Inside a round camera head of about 120 g, this piece hangs the shell on its tilt axis, which runs along x through the head's centre (the datum; y to the back, z up). It takes a 5 mm motor shaft with flats 3 mm apart from x 20.5 to 26.5 and, opposite, a flanged bush 11 mm across that seats at x −19.4 with a screw at z 9; the front shell offers four bosses at x ±31, z ±13, y −9.4, and two 5 mm hooks of the rear shell, at x ±11, need an edge to catch under at z 30. The neck and its motor stand between x −10 and 19, up to z 20, while the head tilts 45° round them, the shell's inner radius is 43, a hand puts 41 N on each bearing or 25 N sideways, and we build 60,000 a year.

The two bearings must share one line, or the tilt motor would work against a bind. So both sit in a single ABS moulding, and one slide forms both bores.

The base is a 2.4 mm plate of radius 39.5, which leaves about 2.5 mm to the shell at that depth. Its opening runs from x −15.5 to 20.2 and lets the neck and motor through. The bar left above it, from z 30 up, is the edge for the hooks.

Two cheeks, 3.4 mm thick, reach 7 mm from the plate to the axis. If one of them took the whole 25 N sideways, it would bend at 25 × 7 / (20 × 3.4² / 6) ≈ 4.5 MPa. In the shaft's socket, two small ribs press on each flat and are crushed by 0.05 mm, so the joint has no play and needs no screw. A thickened pad gives the bush's screw enough thread.

The model, in CadQuery:

```python
"""Head frame. Carries the head on the tilt shaft and the bush."""

import math
import cadquery as cq

DRAFT = 0.7
PILOT_D = 1.7
CLEAR_D = 2.5
BOSS_D = 4.4
SHAFT_D = 5
SHAFT_FLATS = 3
CRUSH_D, CRUSH_SPAN, CRUSH = 0.8, 2.8, 0.05  # ribs in the shaft's socket, and how far the flats crush each
FRAME_Y, FRAME_WALL, FRAME_R, FRAME_FOOT_Z, FRAME_BAR_Z = -9.4, 2.4, 39.5, -17, 30
FRAME_SCREWS = [(x, z) for z in (13, -13) for x in (-31, 31)]
CHEEK, DRIVE_CHEEK_X, BUSH_CHEEK_X = 3.4, 20.7, -16
BUSH_D = 11
BUSH_SCREW_Z = 9
BUSH_SCREW_PAD = 1.8


def tan(angle):
    return math.tan(math.radians(angle))


def rod(at, *stations):
    """A round feature along x, revolved through stations of (distance, diameter)."""
    outline = [(stations[0][0], 0), *((s, d / 2) for s, d in stations), (stations[-1][0], 0)]
    return cq.Workplane("XY", origin=at).polyline(outline).close().revolve(360, (0, 0, 0), (1, 0, 0))


def cheek(x, out, outline):
    """An upright with its outline in (y, z), from its inner face at x outwards. It widens towards the back by the draft."""
    low, high = back - 1, 20
    g0, g1 = -low * tan(DRAFT), -high * tan(DRAFT)
    section = [(x - out * g0, low), (x + out * (CHEEK + g0), low), (x + out * (CHEEK + g1), high), (x - out * g1, high)]
    drafted = cq.Workplane("XY").polyline(section).close().extrude(20, both=True)
    return cq.Workplane("YZ", origin=(x - out, 0, 0)).polyline(outline).close().extrude(out * (CHEEK + 2)).intersect(drafted)


def shaft_socket(x, depth):
    """The seat for the stepper's flatted shaft (5, with 3 across flats). The flats face z, and press on two crush ribs each."""
    mouth = cq.Workplane("YZ", origin=(x, 0, 0))
    socket = mouth.circle(SHAFT_D / 2 + 0.08).extrude(depth).intersect(mouth.rect(2 * SHAFT_D, SHAFT_FLATS + 0.1).extrude(depth))
    for s in (-1, 1):
        for k in (-1, 1):
            rib = (x, k * CRUSH_SPAN / 2, s * (SHAFT_FLATS / 2 - CRUSH + CRUSH_D / 2))
            socket = socket.cut(rod(rib, (0.4, CRUSH_D / 2), (1, CRUSH_D), (depth + 1, CRUSH_D)))
    return socket.union(rod((x, 0, 0), (-0.5, SHAFT_D + 0.1), (0, SHAFT_D + 0.1), (0.6, SHAFT_FLATS - 0.2)))


back = FRAME_Y + FRAME_WALL
frame = (
    cq.Workplane("XZ", origin=(0, back, 0))
    .circle(FRAME_R)
    .extrude(FRAME_WALL)
    .moveTo(0, FRAME_FOOT_Z - FRAME_R / 2)
    .rect(2 * FRAME_R, FRAME_R)
    .cutBlind(FRAME_WALL)
    .polyline([(BUSH_CHEEK_X + 0.5, -20), (DRIVE_CHEEK_X - 0.5, -20), (DRIVE_CHEEK_X - 0.5, FRAME_BAR_Z - 5),
               (DRIVE_CHEEK_X - 5.5, FRAME_BAR_Z), (BUSH_CHEEK_X + 0.5, FRAME_BAR_Z)])
    .close()
    .cutBlind(FRAME_WALL)
    .pushPoints(FRAME_SCREWS)
    .circle(CLEAR_D / 2)
    .cutBlind(FRAME_WALL)
)
frame = frame.union(cheek(DRIVE_CHEEK_X, 1, [(back - 1, -10), (3, -6), (6, -3), (6, 3), (3, 6), (back - 1, 10)]))
frame = frame.union(cheek(BUSH_CHEEK_X, -1, [(back - 1, -11), (4, -8.5), (8.5, -4), (8.5, 4), (2.5, 12.5), (back - 1, 15)]))

# the pad for the bush's screw
pad_height = BOSS_D / 2 - FRAME_Y
pad_growth = 2 * pad_height * tan(DRAFT)
frame = frame.union(
    cq.Workplane("ZX", origin=(BUSH_CHEEK_X + (BUSH_SCREW_PAD - 1) / 2, FRAME_Y, BUSH_SCREW_Z))
    .rect(BOSS_D + pad_growth, BUSH_SCREW_PAD + 1 + pad_growth)
    .extrude(pad_height, taper=DRAFT)
)

# In line: the bore for the bush and the socket for the tilt shaft. Above them, the hole for the bush's screw.
outside = BUSH_CHEEK_X - CHEEK
bore = rod((0, 0, 0), (-70, BUSH_D + 1.5), (outside, BUSH_D + 0.7), (outside + 0.3, BUSH_D + 0.22),
           (BUSH_CHEEK_X + 0.2, BUSH_D + 0.15), (DRIVE_CHEEK_X - 0.4, SHAFT_D + 1))
screw_hole = rod((0, 0, BUSH_SCREW_Z), (-70, PILOT_D + 1), (outside - 0.2, PILOT_D + 0.08),
                 (BUSH_CHEEK_X + BUSH_SCREW_PAD + 1, PILOT_D - 0.03))

result = frame.cut(bore).cut(shaft_socket(DRIVE_CHEEK_X - 0.1, CHEEK + 1)).cut(screw_hole)
```
